Four of these hold a clear dome on a toppling desktop robot, and the owner must be able to turn the dome off by hand. That makes 80 a year.

Take the deck's underside as zero height and its centre as the axis. The deck is a circuit board, 80 mm across and 1.6 mm thick. A 1.3 mm plated hole for the clip lies at 36.5 mm radius, 17.6° clockwise, seen from above, from the point where the dome is held. The dome's wall there runs from 38.9 to 39.9 mm radius. It has a 1.5 mm wide slot whose lower edge, the seat, is 3.6 mm up. On the way to the seat, that edge rises over a crest 0.25 mm higher.

Press the seat down with about 1 N. Nothing may hang more than 1.8 mm below the deck, where a guard begins. The clip must survive careless lifting of the dome.

About 1 N, over a crest of only 0.25 mm, calls for a soft spring that fits in 1.8 mm of height. A wire lying along the deck's underside does that. I bend it from 0.6 mm spring steel and tin it, so that it can be soldered.

One end goes up through the plated hole, and nearly 3 mm of wire lies flat for the solder. The next 9 mm is the spring leg, angled 3.5° away from the board. The wire then rises past the deck's edge at 41.1 mm radius and turns in by 2.7 mm, ending about 0.5 mm inside the dome's wall.

The leg alone gives 3EI/L³ = 5 N/mm at its free end. The hook turns back over the leg, which shortens the lever to about 8.3 mm, so the whole clip gives about 6 N/mm, twist and riser included. The hook is bent 0.2 mm low and presses with about 1.2 N; 0.3 mm would give 1.8 N, which is too much.

The leg meets the deck at the board's edge, 6.7 mm from the kink, where an angle of 5° would leave a gap of 6.7 x tan 5° = 0.59 mm. Closing it would take about 5.6 N at the hook, and 5.6 N x 8.3 mm would put 2200 MPa in the wire, which takes a set at about 1800. So careless lifting could overbend the clip. At 3.5° the gap is only 0.41 mm: the wire meets the edge at about 1550 MPa, when the hook has risen 0.65 mm. The crest uses 0.45 mm of that; beyond it, the board takes the load.

The model, in CadQuery:

```python
"""Dome clip. As bent, before the dome lifts its hook; z = 0 is the deck's underside. The origin is on the riser's middle line; the deck's axis is at x = -41.1."""

from math import cos, radians, sin, tan
import cadquery as cq

BOARD_T = 1.6
SLOT_Z = 2
CLIP_WIRE = 0.6
CLIP_BEND_R = 1.2
CLIP_HOOK = 2.7
CLIP_PRELOAD = 0.2
CLIP_HEADING = 240
CLIP_LEG = 9
CLIP_ROOT = 4
CLIP_KINK = 3.5  # the leg meets the board's edge before it takes a set
CLIP_RISE = BOARD_T + SLOT_Z + CLIP_WIRE / 2 - CLIP_PRELOAD
TAIL = 2.8


def polar(r, angle):
    return r * cos(radians(angle)), r * sin(radians(angle))


def clip_corners():
    """The wire's middle line: down through the deck, along its underside, away from it as the spring leg, up past its edge, and in through the dome's slot."""
    root, kink, under = polar(CLIP_LEG + CLIP_ROOT, CLIP_HEADING), polar(CLIP_LEG, CLIP_HEADING), -CLIP_WIRE / 2
    return [(*root, TAIL), (*root, under), (*kink, under), (0, 0, under - CLIP_LEG * tan(radians(CLIP_KINK))), (0, 0, CLIP_RISE), (-CLIP_HOOK, 0, CLIP_RISE)]


path = cq.Wire.makePolygon([cq.Vector(*p) for p in clip_corners()]).fillet(CLIP_BEND_R)
clip = cq.Workplane("XY", origin=clip_corners()[0]).circle(CLIP_WIRE / 2).sweep(path)

result = clip
```
